When a fitter tightens the gas connection under a hob, up to 30 N·m goes into the inlet fitting. We need a part that passes this torque to the tray's floor, because the pipe brazed to the fitting must not twist.

The fitting is a vertical steel hexagon, 24 mm across flats, with corners to the left and right. Its axis is the datum. It passes through a hole in the floor, which is 0.8 mm steel. The floor also has two 5.5 mm holes, 28 mm in front of and behind the axis, for M5 × 6 screws from below; there is no access from above.

The flat floor ends 27 mm to the right and 40 mm behind. In front, a bracket's foot lies on it, from 37 mm ahead of the axis and from 9 mm to the right. A pipe crosses 8 mm above it. The fitting, the pipe and your part can be brazed together before they go in. Quantity: 40,000 a year.

Torque is best taken by shape. A flat plate with a hexagonal hole, 24.1 mm across flats, keys onto the fitting with 0.05 mm a side; brazing then removes the play.

The two screws are 56 mm apart, so 30 N·m puts 30 / 0.056 = 540 N on each, a modest load for M5. With no access from above, the plate itself is tapped. At 3 mm thick it holds nearly four turns of thread and stays well below the pipe.

It measures 37 × 72 mm. That leaves 4.6 mm of steel beyond the hexagon's corners and 5.5 mm beyond the screw holes, and it stays on the flat of the floor on both sides and 1 mm clear of the bracket in front. The corners are rounded to 6 mm.

Low-carbon steel DC01 blanks cleanly and brazes well. One compound die cuts outline and hexagon together, so they stay true to each other. Zinc plating comes after brazing, with the threads masked.

The model, in OpenSCAD:

```openscad
// Inlet plate. Keyed on the hexagon of the inlet fitting, an elbow, and screwed to the tray, it keeps the fitter's torque off the pipe.

$fn = 96;

ELBOW_AF = 24;
PLATE_W = 37;
PLATE_L = 72;
PLATE_T = 3;
PLATE_R = 6;
PLATE_SCREW = 28;
PLATE_TAP = 5;

module plate() {
    linear_extrude(PLATE_T)
        difference() {
            offset(r = PLATE_R)
                square([PLATE_W - 2 * PLATE_R, PLATE_L - 2 * PLATE_R], center = true);
            circle(d = (ELBOW_AF + 0.1) / cos(30), $fn = 6);
            for (s = [-1, 1])
                translate([0, s * PLATE_SCREW])
                    circle(d = PLATE_TAP);
        }
}

plate();
```
